Road wheel for a small classroom robot car, two to a car, 200,000 a year. Learners fit and swap it with a screwdriver.

Measured along the axle from the shaft's end:
- The plastic shaft is 5.4 mm across with two flats 3.7 mm apart, straight over its last 4.4 mm. A hole in its end takes a 2.2 x 7 mm thread-forming screw with a 4.2 mm head, which needs at least 4 mm of grip.
- The gearbox face is 10 mm inboard.
- The tyre is a silicone O-ring, 32 x 3.1 mm. Stretched on, its cord is 3 mm and it measures 41 mm outside. Its mid-plane must lie 1.25 mm inboard of the shaft's end, so that it passes the car's body.

The wheel carries up to 40 N when a hand leans on the car, and 40 mN m when it is held fast.

I mould the wheel in ABS, with two split cores that form the tyre groove round a 36.6 mm rim. The groove is 0.7 mm deep and leaves the ring stretched by about 9 %, which holds it without glue.

The flats carry the torque, and the screw keeps the wheel on. The socket is 0.1 mm larger than the shaft and grips all of its straight 4.4 mm. To get that length the hub stands 1.4 mm out behind the 3.5 mm wide rim. It still clears the gearbox by 5.6 mm.

The socket's floor is 2.6 mm thick and rests on the shaft's end, which also sets the tyre's position. The screw passes a 2.4 mm hole in that floor and has 4.4 mm left to grip in the shaft.

A 1.8 mm web with two crossing ribs joins hub and rim, which avoids a thick section that would sink. Eight small hollow studs stand on the outside.

The model, in CadQuery:

```python
"""Wheel. The shaft's flats drive it, and the hub screw draws it against the shaft's end.

z = 0 is the rim's inner face and z runs outward, away from the gearbox; the shaft's end lies at z = 3.
"""

import math
import cadquery as cq

PIN_DRAFT = 0.55
PIN_LEAN = math.tan(math.radians(PIN_DRAFT))
ROOT_R = 0.4  # inside corners of mouldings
SHAFT_D = 5.4
SHAFT_FLATS = 3.7
TYRE_D, TYRE_CORD, TYRE_GRIP = 41, 3, 0.1  # as stretched on
RIM_D, RIM_INNER_D, RIM_W, WEB_T = 36.6, 30.4, 3.5, 1.8
HUB_D, HUB_H, HUB_BACK, HUB_HOLE = 7.6, 5.6, 1.4, 2.4
SOCKET_DEPTH, SOCKET_PLAY = 3, 0.1  # depth from the rim's inner face, which sets the tyre's place along the shaft
STUD_D, STUD_HOLE, STUD_RADII, RIB_T = 3.9, 2, (5, 10), 1.1


def polar(radius, angle):
    return radius * math.cos(math.radians(angle)), radius * math.sin(math.radians(angle))


def flatted(diameter, flats):
    """A circle with two flats square to y."""
    return cq.Sketch().circle(diameter / 2).rect(diameter + 1, flats, mode="i")


def cored(diameter, depth):
    """Radii and height of the cone that a core pin leaves, from its mouth."""
    return diameter / 2, diameter / 2 - depth * PIN_LEAN, depth


wheel = (
    cq.Workplane("XZ")
    .polyline([(0, 0), (RIM_D / 2, 0), (RIM_D / 2, RIM_W), (RIM_INNER_D / 2, RIM_W), (RIM_INNER_D / 2 - 0.2, WEB_T), (0, WEB_T)])
    .close()
    .revolve(360, (0, 0, 0), (0, 1, 0))
    .edges("%CIRCLE")
    .filter(lambda e: e.radius() < RIM_INNER_D / 2 + 1)
    .fillet(ROOT_R)
)
tyre = (
    cq.Workplane("XZ")
    .moveTo((TYRE_D - TYRE_CORD) / 2 + TYRE_GRIP, RIM_W / 2)
    .circle(TYRE_CORD / 2)
    .revolve(360, (0, 0, 0), (0, 1, 0))
)
wheel = wheel.cut(tyre)

# cross ribs
rib = cq.Workplane("XY", origin=(0, 0, WEB_T)).rect(RIM_INNER_D + 2, RIB_T).extrude(RIM_W - WEB_T)
wheel = wheel.union(rib.union(rib.rotate((0, 0, 0), (0, 0, 1), 90)))

studs = [polar(radius, 90 * k) for radius in STUD_RADII for k in range(4)]
for places, diameter in (([(0, 0)], HUB_D), (studs, STUD_D)):
    for at in places:
        wheel = wheel.union(
            cq.Solid.makeCone(diameter / 2 + 0.06, diameter / 2, HUB_H - WEB_T, cq.Vector(*at, WEB_T), cq.Vector(0, 0, 1))
        )
for at in studs:
    wheel = wheel.cut(
        cq.Solid.makeCone(*cored(STUD_HOLE, HUB_H - WEB_T), cq.Vector(*at, HUB_H), cq.Vector(0, 0, -1))
    )

wheel = wheel.union(cq.Workplane("XY").circle(HUB_D / 2).extrude(-HUB_BACK))
wheel = wheel.cut(cq.Workplane("XY").circle(HUB_HOLE / 2).extrude(HUB_H))

# for the TT gear motor's wheel shaft
socket = (
    cq.Workplane("XY", origin=(0, 0, -HUB_BACK))
    .placeSketch(flatted(SHAFT_D + SOCKET_PLAY, SHAFT_FLATS + SOCKET_PLAY))
    .extrude(SOCKET_DEPTH + HUB_BACK)
)
wheel = wheel.cut(socket)
wheel = wheel.newObject(wheel.faces("<Z").val().innerWires()[0].Edges()).chamfer(0.3)

result = wheel
```
